Design the face of a gripper jaw, the broad part that stands against a crate's side. A robot carries two of them, 800 a year, and their weight comes off its payload.

Count heights from the lower edge. Two steel arms, 10 mm thick, hold it from behind with their edges, 322 mm either side of the middle. Each edge has M5 threads at heights of 25, 80 and 135 mm. An aluminium lip, 30 mm deep, 8 mm high and 776 mm long, is joined to the front along the lower edge and hooks under the crate's rim.

The crate is up to 700 mm long and must not slide out past the jaw's ends, so cover at least 150 mm round each corner. The jaw presses with up to 700 N, and each lip carries 350 N.

One bent sheet can be both face and end guards. I use 4 mm aluminium 5052-H32, which bends well and can be welded to the lip. The plate weighs about 1.9 kg; in steel it would be 5.6 kg.

The face is 800 mm wide and 155 mm high, enough for the top screws at 135 mm. Wings of 180 mm turn forward at both ends, with an inner bend radius of 6 mm. They stand 792 mm apart inside, so the lip fits between them and a 700 mm crate can shift by 46 mm at most from the middle.

Between the arms the face spans 644 mm. With the lip as a rib, the section modulus is about 2,500 mm³, and 700 × 644 / 8 = 56 N m gives 22 MPa. Six laser-cut holes of 5.5 mm take the M5 screws, so a bent plate can be changed without touching the arms.

The part in FreeCAD (millimetres):

```python
"""Jaw plate."""

import math
import FreeCAD as App
import Part
from FreeCAD import Vector

JAW_ARM_Y = 322
JAW_W = 800
JAW_H = 155
JAW_WING = 180
JAW_T = 4
JAW_BEND = 6
JAW_SCREW_Z = (25, 80, 135)
JAW_SCREW_D = 5.5
JAW_HOLES = [(y, z) for y in (JAW_ARM_Y, -JAW_ARM_Y) for z in JAW_SCREW_Z]


def line(x1, y1, x2, y2):
    return Part.LineSegment(Vector(x1, y1, 0), Vector(x2, y2, 0)).toShape()


def bend(x, y, r, side):
    """A quarter arc about (x, y), from its -x end to its end at +y (side 1) or -y (side -1)."""
    m = r * math.sqrt(0.5)
    return Part.Arc(Vector(x - r, y, 0), Vector(x - m, y + side * m, 0), Vector(x, y + side * r, 0)).toShape()


y, t = JAW_W / 2, JAW_T
c = JAW_BEND + t  # the inner and outer bends share their centre
profile = Part.Wire([
    line(JAW_WING, y, c, y),
    bend(c, y - c, JAW_BEND + t, 1),
    line(0, y - c, 0, c - y),
    bend(c, c - y, JAW_BEND + t, -1),
    line(c, -y, JAW_WING, -y),
    line(JAW_WING, -y, JAW_WING, t - y),
    line(JAW_WING, t - y, c, t - y),
    bend(c, c - y, JAW_BEND, -1),
    line(t, c - y, t, y - c),
    bend(c, y - c, JAW_BEND, 1),
    line(c, y - t, JAW_WING, y - t),
    line(JAW_WING, y - t, JAW_WING, y),
])
jaw = Part.Face(profile).extrude(Vector(0, 0, JAW_H))
jaw = jaw.cut([
    Part.makeCylinder(JAW_SCREW_D / 2, JAW_T + 2, Vector(-1, hole_y, hole_z), Vector(1, 0, 0))
    for hole_y, hole_z in JAW_HOLES
])

result = jaw
Part.show(result)
```
